- Braces an upright bearing body against sideways push on its foot plate; two stand side by side on the outboard face. Forging manipulator, 160 a year.
- Datum: foot of the body's outboard face, at its middle.
- Body: 150 mm wide, 76.2 thick, welded to the foot.
- Foot: runs 55 mm outboard of the datum face.
- Bolt heads on the foot: centred 70 mm to each side and 32 mm out, 28 mm across corners.
- Above: a 140 mm round washer on the turning shaft, 2 to 11 mm in front of the face; its lowest point is 98 mm up.
- Load: about 10 kN sideways at the shaft, 168 mm up, in both directions.

Ten kilonewtons at 168 mm make 1.7 kN m at the foot. The body alone would stand that, but its weld would then work over a base of only 76 mm. A rib reaching 48 mm out widens the base to 124 mm and ends 7 mm before the foot's edge, which leaves room for the weld.

The height is set by the turning washer. At 90 mm the rib stops 8 mm below it. The shape is a triangle with 8 mm lands at both tips, so that the welds don't end on a feather edge.

The ribs are 12.7 mm S355, laser-cut with no further work. They stand 76 mm apart, centre to centre, so the bolt heads outside them stay free for a spanner.

The part in CadQuery (millimetres):

```python
"""Block rib, drawn lying flat: x runs outboard from the body's face, y up from the foot, and z through the thickness.

The origin is the rib's own inner lower corner; the brief's datum lies midway between the two ribs, 38 mm from the middle of each."""

import cadquery as cq

T13 = 12.7


def gusset(length, height, thickness, land=8):
    return (
        cq.Workplane("XY")
        .polyline([(0, 0), (length, 0), (length, land), (land, height), (0, height)])
        .close()
        .extrude(thickness)
    )


def make_block_rib():
    return gusset(48, 90, T13)


result = make_block_rib()
```
